- This compound gear passes the drive to the last gear of a robot vacuum's wheel.
- It turns freely on a fixed 2 mm hardened pin, between two boss faces at 0 (the datum) and 12.7 mm along the pin.
- Driven gear: PA6-GF30, 35 teeth, module 0.7, shift -0.3, axis 16.45 mm away, teeth from 0 to 7.4 mm.
- Driving pinion: PA6, 18 teeth, module 0.7, no shift, axis 18.2 mm away, teeth from 7.5 to 12.6 mm. On the same axis a wheel of 12.65 mm radius turns between 4.0 and 7.5 mm.
- A bearing of 3.5 mm radius stands on the 16.45 mm axis, from 11.7 mm onward. The boss round it, of 5.3 mm radius, starts at 12.7 mm.
- Pressure angle 20°.
- Tooth force at the driven gear: 11 N rated at about 390 rpm, 28.6 N for seconds.
- Light grease; 200,000 a year.

Centre distances give the teeth: 47 - 35 = 12 on the pinion, 52 - 18 = 34 on the wheel. The 12 teeth get a shift of +0.3 against undercut.

Both partners are nylon, so acetal gives unlike plastics in each mesh, and it runs well on a steel pin. Moulding makes wheel and pinion in one piece.

The pinion runs from 0.2 to 8.1 mm and meets 7.2 mm of the driven teeth. With a form factor of 0.25 they see 28.6 / (7.2 × 0.7 × 0.25) = 23 MPa, for seconds only. The wheel starts at 8.1 mm, 0.6 mm clear of the neighbouring wheel. Its 12.6 mm radius passes the bearing with 0.35 mm to spare.

A 2.4 mm deep recess leaves a 1.8 mm web, so the wheel has no thick disc to sink. A low collar keeps its teeth off the bearing's boss. The 2.15 mm bore has 0.15 mm of play, and the ends share 0.4 mm.

The part in build123d (millimetres):

```python
"""Third gear. The wheel's free face is z = 0, at 12.3 mm in the brief, and z runs toward the brief's datum."""

from math import acos, atan2, cos, degrees, pi, radians, sin, tan
from build123d import *

RIB_DRAFT = 0.6
FAR = 200                               # a cut that runs right through
STAGES = [(0.5, 13, 49, 0.3), (0.5, 16, 49, 0.2), (0.7, 18, 34, 0), (0.7, 12, 35, 0.3)]
PRESSURE_ANGLE, BACKLASH = 20, 0.05
GEAR_Y = [(-8, -11, -15.5), (-11.6, -15.1, -20.2), (-19.9, -15.7, -7.8)]      # wheel's free face, pinion's root, pinion's end
GEAR_WEB = 1.8
GEAR_RIM = 1.4
GEAR_HUB_D = 4.8
GEAR_COLLAR = 0.2
GEAR_LEAD_IN = 0.3
GEAR_BORE = 2.15


def polar(centre, radius, angle):
    return centre[0] + radius * cos(radians(angle)), centre[1] + radius * sin(radians(angle))


def level(z):
    """Plan view: x is X, y is Y, the normal points up."""
    return Plane.XY.offset(z)


def face_on(plane, edges):
    face = Face(Wire(edges))
    return plane * (face if face.normal_at().Z > 0 else -face)


def outline(plane, corners, inset=0):
    """A polygon through corners (x, y) or (x, y, radius), listed anticlockwise if it is set in."""
    points, joints = [Vector(*c[:2]) for c in corners], []
    for k, corner in enumerate(corners):
        a, b = (points[k] - points[k - 1]).normalized(), (points[(k + 1) % len(points)] - points[k]).normalized()
        bend, inward = atan2(a.cross(b).Z, a.dot(b)), Vector(-a.Y - b.Y, a.X + b.X).normalized()
        at = points[k] + inward * (inset / cos(bend / 2))
        radius = max(corner[2] - (inset if bend > 0 else -inset), 0) if len(corner) > 2 else 0
        reach = radius * tan(abs(bend) / 2)
        joints.append((at - a * reach, at + (b - a).normalized() * radius * (1 / cos(bend / 2) - 1), at + b * reach))
    edges = []
    for before, (start, middle, end) in zip(joints[-1:] + joints, joints):
        edges.append(Edge.make_line(before[2], start))
        if (end - start).length > 1e-6:
            edges.append(Edge.make_three_point_arc(start, middle, end))
    return face_on(plane, edges)


def disc(plane, at, diameter):
    return face_on(plane, [Edge.make_circle(diameter / 2, Plane((*at, 0)))])


def boss(plane, at, diameter, root, draft=RIB_DRAFT):
    """A round boss or core that has this diameter at the plane, and widens toward its root."""
    foot = Plane(plane.from_local_coords((*at, 0)), x_dir=plane.x_dir, z_dir=plane.z_dir * (1 if root > 0 else -1))
    return Solid.make_cone(diameter / 2, diameter / 2 + abs(root) * tan(radians(draft)), abs(root), foot)


def lead_in(plane, at, diameter, depth):
    """The 45 degree chamfer at the mouth of a hole that starts on the plane."""
    return boss(plane.offset(depth), at, diameter, -depth, 45)


def turned(corners):
    """A half section (radius, z), to be revolved about Z."""
    return outline(Plane.XZ, corners)


def teeth(z, module, count, shift):
    """An involute gear's outline, with a tooth on +x."""
    angle, pitch = radians(PRESSURE_ANGLE), module * count / 2
    base, tip, root = pitch * cos(angle), pitch + module * (1 + shift), pitch - module * (1.25 - shift)
    involute = lambda a: tan(a) - a
    half = lambda r: degrees((pi / 2 + 2 * shift * tan(angle)) / count - BACKLASH / (2 * pitch) + involute(angle) - involute(acos(min(base / r, 1))))
    foot, edges = root + module / 4, []
    low = max(base, foot)
    for k in range(count):
        at = lambda r, way, tooth=k: polar((0, 0), r, 360 * tooth / count + way * half(r))
        flank = (low, (low + tip) / 2, tip)
        edges += [Edge.make_three_point_arc(*(at(r, way) for r in flank)) for way in (-1, 1)]
        edges += [Edge.make_line(at(foot, way), at(low, way)) for way in (-1, 1) if low > foot]
        edges += [Edge.make_line(at(tip, -1), at(tip, 1)), Edge.make_three_point_arc(at(foot, 1), at(root, 0, k + 0.5), at(foot, -1, k + 1))]
    return face_on(level(z), edges)


def root_radius(module, count, shift):
    return module * (count / 2 - 1.25 + shift)


k = 2

(module, _, count, shift), (next_module, next_count, _, next_shift) = STAGES[k:k + 2]
width, length = (abs(y - GEAR_Y[k][0]) for y in GEAR_Y[k][1:])
hub, rim, pinion_root = GEAR_HUB_D / 2, root_radius(module, count, -shift) - GEAR_RIM, root_radius(next_module, next_count, next_shift)
with BuildPart() as gear:
    extrude(teeth(0, module, count, -shift), amount=width)
    extrude(teeth(width, next_module, next_count, next_shift), amount=length - width)
    extrude(disc(level(0), (0, 0), GEAR_HUB_D), amount=-GEAR_COLLAR)
    revolve(turned([(hub, 0), (rim, 0), (rim - 0.2, width - GEAR_WEB, 0.5), (hub + 0.1, width - GEAR_WEB, 0.5)]), Axis.Z, mode=Mode.SUBTRACT)
    if pinion_root > 5:     # a thick pinion is cored from its end
        revolve(turned([(hub + 0.1, width), (pinion_root - GEAR_RIM - 0.1, width), (pinion_root - GEAR_RIM, length), (hub, length)]), Axis.Z, mode=Mode.SUBTRACT)
    Cylinder(GEAR_BORE / 2, FAR, mode=Mode.SUBTRACT)
    add([lead_in(level(-GEAR_COLLAR), (0, 0), GEAR_BORE, GEAR_LEAD_IN), lead_in(level(length), (0, 0), GEAR_BORE, -GEAR_LEAD_IN)], mode=Mode.SUBTRACT)

result = gear.part
```
